A vehicle's lid of 2 mm aluminium sheet needs a lengthwise stiffener along each side, 80 pieces a year. Distances run forward from the hinge line. A gas spring pushes the lid up with 243 N at 110 mm, while the lock holds it down at 809 mm. In between, the lid must not lift off its rubber seal, which is squeezed by 4 mm. The hinges' leaves reach to 30 mm, and the seal's ledge begins at 786 mm, 20 mm under the lid. Five crosswise ribs, 40 mm wide and 18 mm deep, end against the stiffener; the rearmost is centred at 55 mm and the foremost at 735 mm. The lid is lifted by hand, so weight counts, and the air is damp.

Stiffness decides here, not strength. An open angle would twist, so I fold a channel, 40 mm wide and 18 mm deep, and weld both its edges under the lid. The sheet closes it to a box 20 mm high with a second moment of about 13,900 mm⁴. Even if one rib takes the gas spring's whole force, it bows by about 1.1 mm, well within the seal's 4 mm squeeze.

The channel is 2 mm 5052, which welds to the lid without mixing metals and stays light. It has the same depth as the crosswise ribs, so their ends meet its flat side over the upper 14 mm and can be welded to it. Over the last 4 mm its bent edge curves away from them, and the weld has to fill that gap.

It is 745 mm long, from 35 to 780 mm ahead of the hinge line. That clears the hinge leaves by 5 mm, ends just short of the seal's ledge, and spans all five cross ribs.

CAD program (build123d, mm):

```python
"""Lid side rib, drawn along y about its own middle; z = 0 is the lid's underside.

The XS are places along the vehicle: the front is -x, and the hinge line lies at x = 140.
"""

from build123d import *

DECK_T = 2
RIB_W, RIB_H, RIB_XS = 40, 18, (-595, -425, -285, -100, 85)  # closed by the lid, they bear a sitter
SIDE_RIB_XS = (-640, RIB_XS[-1] + RIB_W / 2)


def outline(*corners):
    """A face through corners (x, y), or (x, y, radius) where they are rounded."""
    points = [c[:2] for c in corners]
    turning = sum(a[0] * b[1] - b[0] * a[1] for a, b in zip(points, points[1:] + points[:1]))
    with BuildSketch() as face:
        Polygon(*(points if turning > 0 else points[::-1]), align=None)
        for x, y, radius in (c for c in corners if len(c) > 2):
            fillet(face.vertices().sort_by_distance((x, y, 0))[0], radius)
    return face.sketch


def bent(path, thickness, radius=None):
    """The section of a bent sheet that lies to the left of path; the inside radius is one thickness unless given."""
    radius = radius or thickness
    points = [Vector(p) for p in path]
    runs = [(b - a).normalized() for a, b in zip(points, points[1:])]
    lefts = [Vector(-run.Y, run.X) for run in runs]
    near, far = [path[0]], [tuple(points[0] + lefts[0] * thickness)[:2]]
    for point, a, b in zip(points[1:], lefts, lefts[1:]):
        other, turns_left = point + (a + b) * thickness / (1 + a.dot(b)), a.cross(b).Z > 0
        near.append((point.X, point.Y, radius + thickness * turns_left))
        far.append((other.X, other.Y, radius + thickness * (not turns_left)))
    return outline(*near, path[-1], tuple(points[-1] + lefts[-1] * thickness)[:2], *far[::-1])


length = SIDE_RIB_XS[1] - SIDE_RIB_XS[0]

half = RIB_W / 2
with BuildPart() as rib:
    extrude(Plane.XZ * bent([(-half, 0), (-half, -RIB_H), (half, -RIB_H), (half, 0)], DECK_T), length / 2, both=True)

result = rib.part
```
